- Closes the chamber that shares one air supply among the five fingers of a therapy glove. It must stay airtight for the product's life and is never reopened.
- The chamber is an ABS moulding. Its flat rim measures 65.9 x 8.9 mm outside, with corners of about 3.4 mm.
- Its opening is 63.2 x 6.2 mm, with corners of about 2 mm, centred in the rim.
- Above the rim there is 1.8 mm of room to the box that encloses it.
- Pressure runs from -60 to 100 kPa on each stroke, and reaches 150 kPa in the leak test.
- Yearly need: 30,000.

At 150 kPa the air lifts the lid with 0.15 x 63.2 x 6.2 = 59 N. The rim is only 1.35 mm wide, too narrow for screws and a gasket. Since the chamber is ABS, an ABS lid can be welded to it ultrasonically, which seals and holds in one step.

A ridge runs round the underside along the middle of the rim, 0.7 mm wide at its base, 0.4 high and nearly pointed. It concentrates the energy, melts and closes the joint.

Inside the ridge a step 1.2 mm deep enters the opening with about 0.1 mm of play a side. It centres the lid before the weld, and its 3° taper helps it in.

The plate is 1.4 mm thick. Across the 6.2 mm opening, bending at 150 kPa is about 2 MPa. Once the ridge has melted, 0.4 mm of the room above remains.

The part in build123d (millimetres):

```python
"""Splitter lid. It stands on its energy director, on the middle of the splitter's rim, until the horn melts that ridge flat and seals the chamber."""

from build123d import *

DRAFT = 1
SPLITTER_L = 66
SPLITTER_W = 9
SPLITTER_WALL = 1.4
DIRECTOR_H, DIRECTOR_W, LID_PLUG = 0.4, 0.7, 1.2  # the ridge that melts in the ultrasonic weld, and the step that centres the lid

with BuildPart() as part:
    with BuildSketch():
        RectangleRounded(SPLITTER_L - 0.2, SPLITTER_W - 0.2, 3.3)
    extrude(amount=SPLITTER_WALL, taper=DRAFT)
    with BuildSketch():
        RectangleRounded(SPLITTER_L - 2 * SPLITTER_WALL - 0.2, SPLITTER_W - 2 * SPLITTER_WALL - 0.2, 2.1)
    extrude(amount=-LID_PLUG, taper=3)
    with BuildSketch():
        for more, mode in ((DIRECTOR_W, Mode.ADD), (-DIRECTOR_W, Mode.SUBTRACT)):
            RectangleRounded(SPLITTER_L - SPLITTER_WALL + more, SPLITTER_W - SPLITTER_WALL + more, 2.7 + more / 2, mode=mode)
    extrude(amount=-DIRECTOR_H, taper=35)

result = part.part
```
